This slider links a contactor's magnet to its contacts over 2.4 mm, in damp air; 300,000 a year. Its datum is the armature's back face at rest. In front, a 2 mm dowel at 2.75 mm holds the 7.8 mm thick armature; return springs with a 2.9 mm bore, 12.5 mm long, press at ±19.3 mm height with up to 2.2 N each; a 1.6 mm flag pin is driven 26.8 mm ahead, 12.6 up and 6.2 to the right. The way there is free only above 10.2 mm height, between the magnet at 4.9 and the case's ribs at 6.8 to the right. Behind, a 1.2 mm barrier on the middle plane, with guides at ±3.2 height, ends 1.8 mm back; its edge must stay lapped. The ribs on its sides end 5.8 mm back, but from ±18.8 height on only 3 mm back. At 4.4 mm either side, a contact bridge with a 4 mm neck and 4.8 mm ends, 1.2 thick, rests 8.5 to 9.7 mm back. A spring 7.3 mm long, with a 2.8 mm bore, presses on it. It must lift after 0.8 mm. A buffer waits 15.6 mm back. The case leaves ±8 sideways and ±21.3 in height.

The slider mustn't swell and jam in damp, and it lies between live contacts and the magnet, so it is moulded in PBT-GF30 V0. A plate parts the two sides, 1.2 mm thick in the middle and 0.9 mm at its corners.

Behind the plate, two towers straddle the barrier and slide between its guides with 0.2 mm of play. Each has a window, 5.1 mm wide near the plate, where the bridge goes in, and 4.3 mm further back, where only the neck fits. Its rear ledge sits 0.8 mm behind the bridge and lifts it after that travel. A 2.2 mm pip centres the contact spring.

Lips reach 4 mm back on both sides of the barrier's edge. They lap it by 3.4 mm at rest and still by 1 mm at full stroke.

In front, two cheeks 8.2 mm apart take the dowel in a hole 0.03 mm under its size. Rods of 2.7 mm diameter run up the return springs and keep them from buckling. A thin arm ends in a 1.8 mm fork for the flag.

The model, in FreeCAD:

```python
"""Carrier. Two towers that straddle the barrier, a bridge in each.

X runs to the front, Y up and Z to the left. The armature's back face at rest lies at X = 21.5.
"""

import math

import FreeCAD as App
import Part
from FreeCAD import Vector

DRAFT = 0.5
PLAY = 0.2  # running clearance of moulded pieces
SNUG = 0.1  # small extra room, and overlap of joined bodies
NOSE = 22.5
WALL = 1.2
RIB = 1
INNER = 8
FLOOR = 4.5
HUMP_X = 0.7
BACK = FLOOR + WALL
POLE_Z = 4.4
STROKE, OVERTRAVEL = 2.4, 0.8
BAR_T = 1.2
BAR_W = 4.8
BAR_X = 9
RISER_Y = 20
TIP_H = 0.8
BRIDGE_X = BAR_X + BAR_T + 2 * TIP_H
BRIDGE_NECK = 4
PIP_D = 2.2
PIP_H = 0.6
BARRIER_T = 1.2
BARRIER_X = BACK + PLAY
STACK = 7.8
YOKE = 5.5
ARMATURE_X = 21.5
PIN_D = 2
PIN_X = ARMATURE_X + YOKE / 2
PIN_GRIP = 0.03
PLATE_X, BUFFER_X, TOWER_Y, LAP, LAP_Y = ARMATURE_X - WALL, HUMP_X + WALL, 3, 4, RISER_Y - WALL - PLAY
CHEEK_Y, CHEEK_Z, PEG_D, PEG_L = 3, 6, 2.7, 9
ARM_Y, ARM_Z = (10.5, 13.9), (-5.7, -6.6)
PIVOT = (49.5, 18.5)
CRANK = 6
CRANK_PIN_D = 1.6
CRANK_AT = (-STROKE / 2, -math.sqrt(CRANK**2 - (STROKE / 2) ** 2))
RETURN_Y = 19.3


def rectangle(x0, x1, y0, y1):
    return [(x0, y0), (x1, y0), (x1, y1), (x0, y1)]


def flipped(points):
    """The same corners, with the sign of the second coordinate (Y or Z) changed."""
    return [(x, -y) for x, y in reversed(points)]


def polygon(corners):
    return Part.Face(Part.makePolygon(corners + corners[:1]))


def prism(points, z0, z1):
    """Extrudes a counterclockwise outline from z0 to z1, narrowing by the draft."""
    inset = abs(z1 - z0) * math.tan(math.radians(DRAFT))
    root = [Vector(x, y, z0) for x, y in points]
    tip = []
    for i, corner in enumerate(root):
        a = (corner - root[i - 1]).normalize()
        b = (root[(i + 1) % len(root)] - corner).normalize()
        tip.append(corner + (b - a) * (inset / a.cross(b).z) + Vector(0, 0, z1 - z0))
    faces = [polygon(root[::-1]), polygon(tip)]
    for i in range(len(root)):
        faces.append(polygon([root[i - 1], root[i], tip[i], tip[i - 1]]))
    return Part.Solid(Part.Shell(faces))


def block(x0, x1, y0, y1, z0, z1):
    return prism(rectangle(x0, x1, y0, y1), z0, z1)


def along_y(points, y0, y1):
    """Extrudes an outline of (X, Z) from y0 to y1."""
    return polygon([Vector(x, y0, z) for x, z in points]).extrude(Vector(0, y1 - y0, 0))


def bridge_window():
    """Narrow where the bridge's neck runs; wide at the front, where the bridge is put through before its spring."""
    ledge, wide = BRIDGE_X - OVERTRAVEL, PLATE_X - LAP
    neck, ends = ((width + PLAY + SNUG) / 2 for width in (BRIDGE_NECK, BAR_W))
    half = [(ledge, neck), (wide - RIB / 2, neck), (wide, ends), (PLATE_X, ends)]
    return [(x, POLE_Z + z) for x, z in half + flipped(half)]


def barrier_slot():
    """Runs from the carrier's plate to its tail."""
    half = [(PLATE_X, BARRIER_T / 2 + PLAY), (BUFFER_X, BARRIER_T / 2 + 2 * PLAY)]
    return half + flipped(half)


cheek, end, web = STACK / 2 + PLAY, NOSE - WALL - PLAY, min(z for _, z in bridge_window())
slot, thin = PIVOT[0] + CRANK_AT[0], web - 1.5 * SNUG

plate = [(ARMATURE_X, end), (PLATE_X + PLAY, end), (PLATE_X, TOWER_Y)]
carrier = prism(plate + flipped(plate), 0, INNER - PLAY)

# Tower with its window, the spring's pip and a cored tail
carrier = carrier.fuse(block(BARRIER_X, PLATE_X + RIB / 2, -TOWER_Y, TOWER_Y, 0, INNER - PLAY))
carrier = carrier.cut(block(0, BRIDGE_X - OVERTRAVEL - WALL, WALL - TOWER_Y, TOWER_Y - WALL, INNER, web))
carrier = carrier.cut(along_y(bridge_window(), -TOWER_Y, TOWER_Y))
pip = Part.makeCylinder(PIP_D / 2, PIP_H + SNUG, Vector(PLATE_X - PIP_H, 0, POLE_Z), Vector(1, 0, 0))
carrier = carrier.fuse(pip)

# Lip that laps the barrier's edge over the whole stroke
outline = [(-LAP_Y, 0), (LAP_Y, 0), (LAP_Y, thin), (TOWER_Y, web), (-TOWER_Y, web), (-LAP_Y, thin)]
lip = polygon([Vector(PLATE_X - LAP, y, z) for y, z in outline]).extrude(Vector(LAP + RIB / 2, 0, 0))
carrier = carrier.fuse(lip)

# Cheek for the armature pin
lug = Part.makeBox(YOKE + SNUG, 2 * CHEEK_Y, CHEEK_Z - cheek, Vector(ARMATURE_X - SNUG, -CHEEK_Y, cheek))
lug = lug.cut(Part.makeCylinder((PIN_D - PIN_GRIP) / 2, CHEEK_Z, Vector(PIN_X, 0, 0)))
carrier = carrier.fuse(lug).removeSplitter()
carrier = carrier.fuse(carrier.mirror(Vector(0, 0, 0), Vector(0, 0, 1))).removeSplitter()
carrier = carrier.cut(along_y(barrier_slot(), -NOSE, NOSE))

# Rods that carry the return springs
for y in (RETURN_Y, -RETURN_Y):
    carrier = carrier.fuse(Part.makeCylinder(PEG_D / 2, PEG_L, Vector(ARMATURE_X - SNUG, y, 0), Vector(1, 0, 0)))

# Arm with a fork for the flag's crank
fork = (CRANK_PIN_D + PLAY) / 2
arm_x, arm_t = ARMATURE_X - SNUG, ARM_Z[0] - ARM_Z[1]
arm = Part.makeBox(slot + fork + WALL - arm_x, ARM_Y[1] - ARM_Y[0], arm_t, Vector(arm_x, ARM_Y[0], ARM_Z[1]))
arm = arm.cut(
    Part.makeBox(2 * fork, ARM_Y[1] - ARM_Y[0] - RIB, arm_t, Vector(slot - fork, ARM_Y[0] + RIB, ARM_Z[1]))
)

result = carrier.fuse(arm).removeSplitter()
Part.show(result)
```
